The right drive wheel hangs on a swinging arm that also houses its gears; design that arm. Measure from the axle, and outward from the motor's face.

- Axle bearing: 16 x 5 mm, 0 to 5 mm inboard. The wheel starts 1 mm inboard and is hollow to 27 mm radius.
- Motor: inboard, 52.3 mm ahead, 3 up; boss 6.4 mm, two M3 holes 17 mm apart.
- Gears: on 2 mm pins, 22.4 and 37.4 mm toward the motor. They end 14.6 mm outward, and need 18.2 mm radius round the axle.
- Cover: shuts the gears in from 15.2 mm outward, and carries the outer ends of axle and gear pins. Three 2.2 mm screws hold it: 32 ahead and 19.6 up, 30 ahead and 16.8 down, 21.5 behind and 7 up.
- Pivot: a 4 mm pin, 56 ahead, 15 down.
- Spring: pulls backward with 7.5 N from 50 ahead, 32 up, 6.5 outward.
- Stop: a chassis rib, 0.3 to 2.5 outward, underside 20.9 up, front edge 24.4 ahead. It ends the travel at the top and after a 30 degree drop.

Load: 44 N at the tyre, 0.6 N m, hair and dust. 300,000 a year.

One moulding holds bearing, motor and the inner ends of the gear pins, so a single tool sets all the gear centres at that end; the cover sets them at the other. I use ABS because it hardly swells in damp, which keeps the centres true at its own end; the cover is PA6, which does swell, and spreads them a little at the other.

The body is a tub 15.2 mm deep with 1.9 mm walls and a 1.8 mm floor, open outward for the gears. Round the axle its outside radius is 20.9 mm, so it meets the rib straight above the axle and the tyre's 44 N goes into the chassis there, while the pivot keeps the arm from twisting and takes the spring's pull and the tyre's drive.

A horn, 3 mm thick, rises from the tub to the spring's pin. It lies in line with the rib, and its edge meets the rib's front at full drop. A 6 mm radius blends it into the tub, where that blow would crack a sharp corner.

The bearing sits in a boss of 19.6 mm that reaches 6.4 mm inboard, which is 5.4 mm into the hollow wheel, so hair must find its way round it. Small crush ribs grip bearing and pivot pin and take up moulding scatter.

CAD program (CadQuery, mm):

```python
"""Right wheel arm.

The origin is on the axle, level with the motor's face; x points ahead, y up and z outward.
The left arm is drawn first, with x to the rear, and then mirrored.
"""

from math import acos, atan2, cos, degrees, hypot, radians, sin
import cadquery as cq

DRAFT = 0.5
LAND = 2.6  # the straight part of a seat that grips
CRUSH = 0.09  # the interference of crush ribs, on the diameter
CLEAR = 3.2
SMALL_PILOT = 1.75
SMALL_BOSS = 5
PINION, FINE_WHEEL = (0.5, 12, 0.3), (0.5, 48, -0.3)
COARSE_PINION, AXLE_WHEEL = (0.8, 12, 0.3), (0.8, 44, -0.3)
CASE_WALL = 1.9
CASE_FLOOR = 1.8
PIN_SEAT = 2.08
PIN_FLOOR = 0.5  # a gear's pin is shut in between two blind seats
FIRST_Z = 2.6
SECOND_Z = 6
MOTOR_HOLES = 17
MOTOR_BOSS = 6.4
ARM_DEPTH = 15.2
ARM_PIVOT, ARM_HORN, ARM_LINE = (-56, -15), (-50, 32), 176.7  # from the axle
ARM_LUGS = [(-32, 19.6), (-30, -16.8), (21.5, 7)]
HORN_BLEND = 6


def polar(r, angle, origin=(0, 0)):
    return origin[0] + r * cos(radians(angle)), origin[1] + r * sin(radians(angle))


def discs(d, points, start, end, draft=0.0):
    """Round pins from one level to another; their walls lean in by the draft on the way."""
    return (
        cq.Workplane("XY", origin=(0, 0, start))
        .pushPoints(points)
        .circle(d / 2)
        .extrude(end - start, taper=draft)
    )


def belt(circles, grow=0.0, z=0.0):
    """The outline of a belt round two circles (x, y, r)."""
    a, b = circles
    ra, rb = a[2] + grow, b[2] + grow
    line = degrees(atan2(b[1] - a[1], b[0] - a[0]))
    lean = degrees(acos((ra - rb) / hypot(b[0] - a[0], b[1] - a[1])))
    return (
        cq.Workplane("XY", origin=(0, 0, z))
        .moveTo(*polar(ra, line + lean, a))
        .threePointArc(polar(ra, line + 180, a), polar(ra, line - lean, a))
        .lineTo(*polar(rb, line - lean, b))
        .threePointArc(polar(rb, line, b), polar(rb, line + lean, b))
        .close()
    )


def ribbed(d, centre, start, end, lead_in=0.0):
    """A seat that grips that diameter by eight crush ribs, which take up the scatter of moulding."""
    plane = cq.Workplane("XY", origin=(centre[0], centre[1], start))
    seat = plane.circle((d + 0.3) / 2).extrude(end - start, taper=-lead_in)
    ribs = (
        cq.Workplane("XY", origin=(centre[0], centre[1], start))
        .polarArray((d - CRUSH) / 2 + 0.8, 22.5, 360, 8)
        .circle(0.8)
        .extrude(end - start, taper=lead_in)
    )
    return seat.cut(ribs)


def gripping(d, centre, floor, mouth, lead_in=1.5):
    """A seat that is straight next to its floor and opens toward its mouth."""
    level = floor + LAND
    return ribbed(d, centre, floor, level).union(ribbed(d, centre, level, mouth, lead_in))


def pitch_r(gear):
    return gear[0] * gear[1] / 2


def tip_r(gear):
    return pitch_r(gear) + gear[0] * (1 + gear[2])


def train(stages, direction):
    """(x, y) of each shaft from the output to the motor; stages are (wheel, the pinion that drives it), each pair in mesh."""
    shafts = [(0, 0)]
    for wheel, pinion in stages:
        shafts.append(polar(pitch_r(wheel) + pitch_r(pinion), direction, shafts[-1]))
    return shafts


WHEEL_STAGES = [(AXLE_WHEEL, COARSE_PINION), (FINE_WHEEL, PINION), (FINE_WHEEL, PINION)]  # 58.7 : 1
SHAFTS = train(WHEEL_STAGES, ARM_LINE)
MOTOR = SHAFTS[-1]
MOTOR_SCREWS = [polar(MOTOR_HOLES / 2, ARM_LINE + a, MOTOR) for a in (90, -90)]
ARM_ROOMS = [(0, 0, tip_r(AXLE_WHEEL) + 0.8), (*MOTOR, 12.2)]


def horn_outline():
    """The horn carries the spring's pin, and its edge meets the stop when the wheel drops; it blends into the gear case."""
    horn = belt([(*ARM_HORN, 3), (MOTOR[0] + 4, MOTOR[1] + 9, 8)])
    case = belt(ARM_ROOMS, CASE_WALL - 0.2)
    corners = cq.selectors.BoxSelector((-100, 0, -1), (100, ARM_ROOMS[0][2], 1))
    return (
        cq.Sketch()
        .face(horn.val())
        .face(case.val())
        .clean()
        .vertices(corners)
        .fillet(HORN_BLEND)
    )


def add_gear_case(arm):
    """The tub of a gearbox, with the motor's holes and a boss under each gear."""
    arm = (
        arm.union(belt(ARM_ROOMS, CASE_WALL).extrude(ARM_DEPTH, taper=0.8))
        .union(discs(SMALL_BOSS + 0.4, ARM_LUGS, 0, ARM_DEPTH, 0.8))
        .cut(belt(ARM_ROOMS, z=ARM_DEPTH).extrude(CASE_FLOOR - ARM_DEPTH, taper=0.8))
    )
    for shaft, level in zip(SHAFTS[-2:0:-1], (FIRST_Z, SECOND_Z)):
        arm = arm.union(discs(4.6, [shaft], CASE_FLOOR, level - 0.15, 1))
    return (
        arm.cut(discs(PIN_SEAT, SHAFTS[1:-1], PIN_FLOOR, ARM_DEPTH))
        .cut(discs(SMALL_PILOT + 0.1, ARM_LUGS, ARM_DEPTH, 0, 0.6))
        .cut(discs(MOTOR_BOSS + 0.1, [MOTOR], 0, CASE_FLOOR))
        .cut(discs(CLEAR, MOTOR_SCREWS, 0, CASE_FLOOR))
    )


def make_left_wheel_arm():
    arm = (
        belt([(*ARM_PIVOT, 4.3), (MOTOR[0], MOTOR[1] - 11, 5)])
        .extrude(ARM_DEPTH, taper=0.6)
        .union(cq.Workplane("XY").placeSketch(horn_outline()).extrude(3, taper=DRAFT))
        .union(discs(3.1, [ARM_HORN], 3, ARM_DEPTH, DRAFT))
    )
    return (
        add_gear_case(arm)
        .union(discs(19.6, [(0, 0)], 0, -6.4, 1))
        .cut(gripping(16, (0, 0), -5, CASE_FLOOR))  # bearing 688
        .cut(discs(14.2, [(0, 0)], -6.4, -5, 4))
        .cut(gripping(4, ARM_PIVOT, 0, ARM_DEPTH, 0.6))
    )


def make_right_wheel_arm():
    return make_left_wheel_arm().mirror("YZ")


result = make_right_wheel_arm()
```
